After each stroke of a floor jack's pump, this part swings the yoke and its handle back up through 65 degrees. It has a 20 mm arbor on the yoke's pivot axis, which stands 32.5 mm out from the yoke's side wall and is open at its free end. The fixed valve block's flat top lies 35 mm below the axis and reaches behind it; the yoke's front wall is 24.5 mm ahead of the axis near the arbor's root, and from there slants away ahead by 18 degrees towards the arbor's free end. A valve cap, 19 mm across and 4.5 mm high, stands on the block's top, centred 25 mm behind the axis; its edge is 3 mm beyond the arbor's free end. About 5 N m is needed at the bottom of the swing, and less towards the top. The part works in a closed, damp hollow, thousands of times a year; 20,000 are made yearly.

A torsion coil on the arbor fits the hollow and needs no fixings: one straight leg rests on the block, the other pushes on the yoke's front wall.

The wire is 4 mm spring steel, with 7.1 turns at 28 mm mean diameter. That gives about 4.2 N m per radian, so 65 degrees add 4.7 N m; the coil must be fitted already wound to supply the rest. With the yoke up, the second leg lies against the wall at 68 degrees: a coil made to that shape would just touch block and wall, have no such start, and fall 0.3 N m short at the bottom. So the free shape, which the program draws, has this leg at 58 degrees, and pressing the yoke down to its place on the block winds the coil by the difference; these 10 degrees add 0.7 N m. At the resulting 5.4 N m the wire bends at about 860 MPa, moderate for spring wire.

Winding by 75 degrees in all shrinks the coil by some 0.8 mm. Its inside is 24 mm, so it never grips the arbor, though the push on its legs presses it against one side. A pitch of 4.2 mm keeps the turns just apart, and the coil takes up 34 mm along the axis. The front wall's slant pushes it towards the arbor's free end, which can close the gaps between turns; the leg on the block meets the valve cap after 1 mm and goes no further. The legs are 38 and 25 mm long, to reach the block's top behind the axis and the wall ahead of it. Zinc protects the wire.

The part in FreeCAD (millimetres):

```python
"""Handle spring in its free shape; fitted with the yoke up, it is wound until its second leg stands at 68 degrees, not 58.

The origin is on the pivot axis at the arbor's free end; x points ahead, y up and z to the arbor's root.
"""

import FreeCAD as App
import Part
from FreeCAD import Vector
from math import cos, radians, sin

COIL_R = 14
COIL_WIRE = 4
COIL_PITCH = 4.2
COIL_TURNS = 7
LEG_ANGLES, LEG_LENGTHS = (35, 58), (38.1, 25.4)  # onto the block, onto the yoke


def turned(x, z, angle):
    """A point of the side view, turned anticlockwise about the origin by an angle in degrees."""
    a = radians(angle)
    return x * cos(a) - z * sin(a), x * sin(a) + z * cos(a)


wrap = COIL_TURNS + (LEG_ANGLES[1] - LEG_ANGLES[0]) / 360
coil = Part.makeHelix(COIL_PITCH, wrap * COIL_PITCH, COIL_R)
coil.rotate(Vector(0, 0, 0), Vector(0, 0, 1), LEG_ANGLES[0] - 90)
first, last = [Vector(*turned(length, 0, angle), 0) for length, angle in zip(LEG_LENGTHS, LEG_ANGLES)]

edge = coil.Edges[0]
start = edge.valueAt(edge.FirstParameter)
profile = Part.Wire(Part.makeCircle(COIL_WIRE / 2, start, edge.tangentAt(edge.FirstParameter)))
spring = Part.Wire(coil.Edges).makePipeShell([profile], True, True)

faces = sorted(spring.Faces, key=lambda face: face.CenterOfMass.z)
first_leg = faces[0].extrude(first * -1)
last_leg = faces[-1].extrude(last)

result = spring.fuse(first_leg).fuse(last_leg)
Part.show(result)
```
